- Closes the front of a robot's electronics box and holds its inlet fan.
- Datum: the shelf under the box, and the box's centre line.
- Box: 480 mm wide; its front flanges have M4 nuts 226 each side, at 43 and 253 high.
- The roof plate's underside is at 373.
- The shelf ends 56 mm behind the box's front, so the floor is open there, above the battery's poles.
- Fan (bought): 92 square, 25 thick, 88 bore, tapped M4 on an 82.5 mm square, 80 m³/h. It sits inside, centred, 83 high.
- Fingers must not reach the blades.
- A technician takes it off to reach the fuses.
- Damp air, no direct spray. One per machine, 300 a year.

Two openings need closing, the front and a strip of floor, so the cover is an L: one 2 mm steel sheet with a single bend. The lower flange runs back 52 mm, to within 6 mm of the shelf, stiffens the lower edge and catches an M4 screw that works loose inside. But it comes away with the cover: while a technician is at the fuses, a dropped screw or tool can fall through the 56 mm strip onto the battery's live poles and short them. So the designer of the battery's cables is asked for an insulating boot on each pole, fitted before the machine is put to use. It must cover the 22 mm pole, which stands 12 mm out of the battery, and the end of its 10 mm cable. The poles lie 62 mm below the flange, so the boots clear the cover.

The sheet is as wide as the box. It stands 0.5 mm above the shelf and ends 4 mm under the roof plate, so it comes off forwards after four M4 screws.

The fan's grille is cut into the sheet, which saves a separate guard. Seven slots, 6 mm wide at 11 mm pitch, follow the 88 mm bore. They are too narrow for a finger, and their 3,100 mm² pass 80 m³/h at about 7 m/s. Four 4.5 mm holes take the fan's screws.

DC01 bends cleanly, and powder coating keeps off the damp.

The model, in build123d:

```python
"""Control box cover.

The origin lies on the floor under the robot's drive axle, and the robot's nose points to -y.
The shelf's top is at z = 477, the box's front at y = -396 and its centre line at x = 0.
"""

import math
from build123d import *

SIDES = (1, -1)  # the robot's left, then its right
CLEAR = {3: 3.4, 4: 4.5, 5: 5.5, 6: 6.6, 8: 9}  # clearance holes, ISO 273
HEIGHT = 1035
PLATE = 8
BASE_Z = 230
BASE_TOP = BASE_Z + PLATE
RING_Z = 850
VENT_W = 6
VENT_PITCH = 11
BATTERY = (522, 240, 218)
HEADROOM = 11
RUNNER = (40, 250, 6)
BATTERY_Z = BASE_TOP + RUNNER[2]
BRIDGE_T = 4
BRIDGE_TOP = BATTERY_Z + BATTERY[2] + HEADROOM + BRIDGE_T
BOX_HALF = 240
BOX_FRONT = -396
COVER_T, COVER_FLANGE, COVER_SCREW_X, COVER_SCREW_Z = 2, 50, 226, (520, 730)  # the screws are reached from the front
COOLER_HOLES = 82.5
COOLER_BORE = 88
BOX_COOLER = (0, 560)


def both(x, *ys):
    """Points on the left and on the right."""
    return [(side * x, y) for side in SIDES for y in ys]


def grid(w, h, about=(0, 0)):
    return [(about[0] + i * w / 2, about[1] + j * h / 2) for i in SIDES for j in SIDES]


def holes(d, points, plane=Plane.XY):
    """Through holes in the part that is being built. A tapped hole has its thread's major diameter."""
    with Locations(*(plane.location * Pos(*p) for p in points)):
        Cylinder(d / 2, 2 * HEIGHT, mode=Mode.SUBTRACT)


def folded(points, t):
    """The section of a sheet along a middle line, bent with an inside radius of one thickness."""
    line = [Vector(p) for p in points]
    ways = [(b - a).normalized() for a, b in zip(line, line[1:])]
    normals = [Vector(-w.Y, w.X) for w in ways]
    mitres = [normals[0], *((a + b) / (1 + a.dot(b)) for a, b in zip(normals, normals[1:])), normals[-1]]
    left, right = ([p + m * (side * t / 2) for p, m in zip(line, mitres)] for side in SIDES)
    with BuildSketch() as section:
        Polygon(*right, *reversed(left), align=None)
        for k, (a, b) in enumerate(zip(ways, ways[1:]), 1):
            inner, outer = (left[k], right[k]) if a.cross(b).Z > 0 else (right[k], left[k])
            fillet(section.vertices().sort_by_distance(outer)[0], 2 * t)
            fillet(section.vertices().sort_by_distance(inner)[0], t)
    return section.sketch


def grille(about):
    """Slots over a fan, and the holes for its screws."""
    with BuildSketch() as slots:
        for k in range(-3, 4):
            x = k * VENT_PITCH
            with Locations((about[0] + x, about[1])):
                SlotOverall(round(2 * math.sqrt((COOLER_BORE / 2) ** 2 - x**2)), VENT_W, rotation=90)
        with Locations(*grid(COOLER_HOLES, COOLER_HOLES, about)):
            Circle(CLEAR[4] / 2)
    return slots.sketch


t = COVER_T
y, low = BOX_FRONT - t / 2, BRIDGE_TOP + 0.5 + t / 2
with BuildPart() as cover:
    with BuildSketch(Plane.YZ):
        add(folded([(BOX_FRONT + COVER_FLANGE, low), (y, low), (y, RING_Z - 2 * t)], t))
    extrude(amount=BOX_HALF, both=True)
    holes(CLEAR[4], both(COVER_SCREW_X, *COVER_SCREW_Z), Plane.XZ)
    with BuildSketch(Plane.XZ.offset(-BOX_FRONT)):
        add(grille(BOX_COOLER))
    extrude(amount=t, mode=Mode.SUBTRACT)

result = cover.part
```
